We need the foot of a bench-mounted assembly arm, 12 a year. Take the column's axis as x = y = 0 and the bench as z = 0; the arm reaches toward -x. The bench has four M12 threads at x -165 and 85, y ±125. A steel column, Ø89.95, stands in your part from z 50 to 230 and must be locked there, yet come out for service. On your top face, at z 230, lies a loose ring of Ø130 that carries the arm's sleeve. The tip of an M12 jack screw stands at x 40, y 64, z 227, and carries the arm's 580 N during height setting. A connector plate bolts to a face at x 110 with four M6, at y 86 and 122, z 12 and 29. The arm tips the column with 200 N m in any forward direction and twists it with up to 150 N m. Indoor use.

The base needs a broad foot, a long grip on the column and little working under load. Grey iron, sand cast, gives all this in one piece, and twelve a year pay for a pattern. The plate is 300 mm square and set 40 mm toward the arm. Even if the rear bolts alone resist 200 N m, over 275 mm to the front edge, each takes under 400 N.

The plate is 45 mm high but hollow below, with an 8 mm top and 7 mm ribs. The socket tapers from Ø150 to Ø135. It is bored Ø90 only on two lands, at its foot and mouth; the relief between them saves boring and makes the column bear at its ends. A 6 mm slit and three M10 screws close it. At 12.5 kN each they hold about 3 × 12.5 × 2 × 0.12 × 45 = 405 N m. A rib beside the socket carries the jack screw in a shallow seat. Draft of at least 1.1° on the outside lets the pattern out.

The model, in FreeCAD:

```python
"""Base."""

import math
import FreeCAD as App
import Part
from FreeCAD import Vector

DRAFT, WALL, BLEND = 1.5, 8, 4
LEAD_IN = 0.5
CLEARANCE = {3: 3.4, 4: 4.5, 5: 5.5, 6: 6.6, 8: 9, 10: 11, 12: 14}
PITCH = {3: 0.5, 4: 0.7, 5: 0.8, 6: 1, 8: 1.25, 10: 1.5, 12: 1.75}
PANEL_TAP = (6, 12)
BASE_SIDE, BASE_H, BASE_X, BASE_CORNER = 300, 45, -40, 14
BOLT_SQUARE, BOLT_SEAT_D, BOLT_SEAT_Z, BOLT_BOSS_D = 250, 28, 42, 32  # four M12 to the bench
SOCKET_FOOT_D, SOCKET_TOP_D, SOCKET_TOP = 150, 135, 230
SOCKET_FLOOR, SOCKET_LEDGE_D, SOCKET_RELIEF_D, SOCKET_RELIEF = 50, 86, 118, (85, 185)  # cored out between two lands
SOCKET_EAR_X, SOCKET_EAR_W, SLIT, SOCKET_SCREW_Z = 92, 44, 6, (80, 140, 200)
SOCKET_EAR_FOOT_W, SOCKET_EAR_DRAFT = SOCKET_EAR_W + 4, 1.1
PINCH_X, PINCH_SEAT_D, PINCH_SEAT_Y, COUNTERSINK_D = 78, 17.5, -11, 20
COLUMN_D = 90
JACK_AT = (40, 64)
JACK_SEAT = (13, 3)
JACK_RIB_W = 22
PANEL_X, PANEL_PAD, PANEL_SCREW_Y, PANEL_SCREW_Z = BASE_X + BASE_SIDE / 2, (58, 38), (86, 122), (12, 29)
PANEL_SCREWS = [(y, z) for y in PANEL_SCREW_Y for z in PANEL_SCREW_Z]
LEAN = math.tan(math.radians(DRAFT))


def outline(points):
    """A closed wire through (x, y, z) points; a fourth number rounds that corner."""
    corners = []
    for i, (x, y, z, *rounding) in enumerate(points):
        at = Vector(x, y, z)
        if not rounding:
            corners.append([at])
            continue
        radius = rounding[0]
        a = (Vector(*points[i - 1][:3]) - at).normalize()
        b = (Vector(*points[(i + 1) % len(points)][:3]) - at).normalize()
        half = a.getAngle(b) / 2
        reach = radius / math.tan(half)
        middle = at + (a + b).normalize() * (radius / math.sin(half) - radius)
        corners.append([at + a * reach, middle, at + b * reach])
    edges = []
    for i, corner in enumerate(corners):
        edges.append(Part.LineSegment(corners[i - 1][-1], corner[0]).toShape())
        if len(corner) == 3:
            edges.append(Part.Arc(*corner).toShape())
    return Part.Wire(edges)


def box_outline(x0, x1, y0, y1, z, radius):
    return outline([(x0, y0, z, radius), (x1, y0, z, radius), (x1, y1, z, radius), (x0, y1, z, radius)])


def drafted_box(x0, x1, y0, y1, z, height, radius, draft):
    """A block with rounded corners whose sides lean inward by the draft angle."""
    inset = height * math.tan(math.radians(draft))
    foot = box_outline(x0, x1, y0, y1, z, radius)
    top = box_outline(x0 + inset, x1 - inset, y0 + inset, y1 - inset, z + height, radius - inset)
    return Part.makeLoft([foot, top], True, True)


def drilled_depth(d, depth):
    """How deep the tap drill goes under a thread of that depth."""
    return depth + 2 * PITCH[d]


def tapped(d, depth, at, way):
    """A blind tapped hole: the thread, the rest of the drilled hole, and the drill's point."""
    core, deep = (d - PITCH[d]) / 2, drilled_depth(d, depth)
    return [
        Part.makeCylinder(d / 2, depth, at, way),
        Part.makeCylinder(core, deep, at, way),
        Part.makeCone(core, 0, 0.36 * core, at + way * deep, way),
    ]


BOLT_PLACES = [(BASE_X + x * BOLT_SQUARE / 2, y * BOLT_SQUARE / 2) for x in (-1, 1) for y in (-1, 1)]
SOCKET_SEATS = [Vector(PINCH_X, PINCH_SEAT_Y, z) for z in SOCKET_SCREW_Z]
SOCKET_MOUTHS = [Vector(PINCH_X, math.tan(math.radians(SOCKET_EAR_DRAFT)) * (z - BASE_H) - SOCKET_EAR_FOOT_W / 2, z) for z in SOCKET_SCREW_Z]
PANEL_PLACES = [Vector(PANEL_X, y, z) for y, z in PANEL_SCREWS]
PANEL_PAD_Y = sum(PANEL_SCREW_Y) / 2


def rib_section(radius, z):
    """The jack screw's rib at height z, from the socket's axis to its round end."""
    along = Vector(*JACK_AT, 0).normalize()
    across = Vector(-along.y, along.x, 0)
    start, end = Vector(0, 0, z), Vector(*JACK_AT, z)
    return Part.Wire([
        Part.LineSegment(start - across * radius, end - across * radius).toShape(),
        Part.Arc(end - across * radius, end + along * radius, end + across * radius).toShape(),
        Part.LineSegment(end + across * radius, start + across * radius).toShape(),
        Part.LineSegment(start + across * radius, start - across * radius).toShape(),
    ])


def is_hollow(edge):
    """Whether an edge is where the socket, its ears or the rib meet each other or the plate."""
    at = edge.CenterOfMass
    out = math.hypot(at.x, at.y)
    if abs(at.z - BASE_H) < 0.01:
        return out < 100
    return BASE_H < at.z < SOCKET_TOP - 0.01 and out < SOCKET_FOOT_D / 2 - 1


def base_skin():
    height = SOCKET_TOP - BASE_H
    plate = drafted_box(BASE_X - BASE_SIDE / 2, BASE_X + BASE_SIDE / 2, -BASE_SIDE / 2, BASE_SIDE / 2, 0, BASE_H, BASE_CORNER, DRAFT)
    plate = plate.makeFillet(BLEND, [e for e in plate.Edges if abs(e.CenterOfMass.z - BASE_H) < 0.01])
    socket = Part.makeCone(SOCKET_FOOT_D / 2, SOCKET_TOP_D / 2, height, Vector(0, 0, BASE_H))
    ears = drafted_box(0, SOCKET_EAR_X + 3, -SOCKET_EAR_FOOT_W / 2, SOCKET_EAR_FOOT_W / 2, BASE_H, height, BLEND + 3, SOCKET_EAR_DRAFT)
    # the jack screw stands on this rib
    rib = Part.makeLoft([rib_section(JACK_RIB_W / 2 + LEAN * height, BASE_H), rib_section(JACK_RIB_W / 2, SOCKET_TOP)], True, True)
    skin = plate.fuse([socket, ears, rib]).removeSplitter()
    skin = skin.makeFillet(BLEND, [e for e in skin.Edges if is_hollow(e)])
    # pad for the connector panel
    wide, high = PANEL_PAD
    y0, y1 = PANEL_PAD_Y - wide / 2, PANEL_PAD_Y + wide / 2
    pad = Part.Face(outline([(PANEL_X, y0, 0), (PANEL_X, y1, 0), (PANEL_X, y1 - LEAN * high, high), (PANEL_X, y0 + LEAN * high, high)]))
    return skin.fuse(pad.extrude(Vector(-10, 0, 0))).removeSplitter()


def base_hollow():
    """The room under the plate, between rim, ribs, bolt bosses and the socket's foot."""
    height = BASE_H - WALL
    length, width = BASE_SIDE - 2 * WALL - 11, BASE_SIDE - 2 * WALL - 2
    rib = WALL - 1
    foot = SOCKET_RELIEF_D / 2 - 5
    # the rim is thicker behind the panel's screws
    room = Part.makeBox(length, width, height, Vector(BASE_X - 4.5 - length / 2, -width / 2, 0))
    solid = [
        Part.makeCylinder(foot, height),
        Part.makeBox(2 * BASE_SIDE, rib, height, Vector(-BASE_SIDE, -rib / 2, 0)),
        Part.makeBox(rib, 2 * BASE_SIDE, height, Vector(-rib / 2, -BASE_SIDE, 0)),
    ]
    side = BOLT_BOSS_D + 40
    boss_corners = []
    for x, y in BOLT_PLACES:
        cx, cy = x + math.copysign(20, x), y + math.copysign(20, y)
        solid.append(Part.makeBox(side, side, height, Vector(cx - side / 2, cy - side / 2, 0)))
        boss_corners.append((cx - math.copysign(side / 2, x), cy - math.copysign(side / 2, y)))
    room = room.cut(solid).removeSplitter()

    def upright(edge):
        return abs(edge.CenterOfMass.z - height / 2) < 0.01

    def on_boss(edge):
        at = edge.CenterOfMass
        return any(math.hypot(at.x - x, at.y - y) < 0.1 for x, y in boss_corners)

    def on_foot(edge):
        """The corners between the socket's foot and the ribs stay sharp."""
        at = edge.CenterOfMass
        return abs(math.hypot(at.x, at.y) - foot) < 0.01

    room = room.makeFillet(BLEND + 2, [e for e in room.Edges if upright(e) and not on_boss(e) and not on_foot(e)])
    room = room.makeFillet(BOLT_BOSS_D / 2 - 2, [e for e in room.Edges if upright(e) and on_boss(e)])
    return room.makeFillet(BLEND, [e for e in room.Edges if abs(e.CenterOfMass.z - height) < 0.01])


def socket_room():
    """The socket's inside as it is cored."""
    r, wide, (low, high) = SOCKET_LEDGE_D / 2, SOCKET_RELIEF_D / 2, SOCKET_RELIEF
    section = outline([
        (0, 0, -1), (r, 0, -1), (r, 0, low - 2), (wide, 0, low + 12, WALL),
        (wide - 3, 0, high - 12, WALL), (r, 0, high + 2), (r, 0, SOCKET_TOP + 1), (0, 0, SOCKET_TOP + 1),
    ])
    return Part.Face(section).revolve(Vector(0, 0, 0), Vector(0, 0, 1), 360)


def socket_slit():
    return Part.makeBox(SOCKET_EAR_X + 12, SLIT, SOCKET_TOP + 9 - SOCKET_FLOOR, Vector(0, -SLIT / 2, SOCKET_FLOOR + 3))


def pinch_holes(seats):
    """Seat, clearance hole and thread of the M10 screws across a slit."""
    cut = []
    for seat in seats:
        cut.append(Part.makeCylinder(PINCH_SEAT_D / 2, 30, seat, Vector(0, -1, 0)))
        cut.append(Part.makeCylinder(CLEARANCE[10] / 2, -seat.y, seat, Vector(0, 1, 0)))
        cut.append(Part.makeCylinder(10 / 2, 60, seat, Vector(0, 1, 0)))
    return cut


def countersunk(d, mouth, way):
    """What a 90 degree countersink takes from the rim of a counterbore at its mouth, and from what stands beside it."""
    r, tip = COUNTERSINK_D / 2, -d / 2 - LEAD_IN
    cone = Part.makeCone(0, r, r, mouth + way * tip, way)
    return cone.fuse(Part.makeCylinder(r, r - tip, mouth + way * (tip + r), way))


def lead_in(d, z, size=1.0):
    """The chamfer at the mouth of a bore that opens upward at height z."""
    return Part.makeCone(d / 2 - 1, d / 2 + size, size + 1, Vector(0, 0, z - size - 1))


base = base_skin()
base = base.cut(base_hollow())
base = base.cut(socket_room())
base = base.cut(Part.makeCylinder(COLUMN_D / 2, SOCKET_TOP - SOCKET_FLOOR, Vector(0, 0, SOCKET_FLOOR)))
base = base.cut(lead_in(COLUMN_D, SOCKET_TOP))
base = base.cut(socket_slit())
for hole in pinch_holes(SOCKET_SEATS):
    base = base.cut(hole)
for mouth in SOCKET_MOUTHS:
    base = base.cut(countersunk(PINCH_SEAT_D, mouth, Vector(0, -1, 0)))
for x, y in BOLT_PLACES:
    base = base.cut(Part.makeCylinder(BOLT_SEAT_D / 2, BASE_H, Vector(x, y, BOLT_SEAT_Z)))
    base = base.cut(Part.makeCylinder(CLEARANCE[12] / 2, BASE_H, Vector(x, y, BOLT_SEAT_Z - BASE_H)))
for place in PANEL_PLACES:
    base = base.cut(tapped(*PANEL_TAP, place, Vector(-1, 0, 0)))
jack_d, jack_depth = JACK_SEAT
base = base.cut(Part.makeCylinder(jack_d / 2, jack_depth, Vector(*JACK_AT, SOCKET_TOP - jack_depth)))

result = base.removeSplitter()
Part.show(result)
```
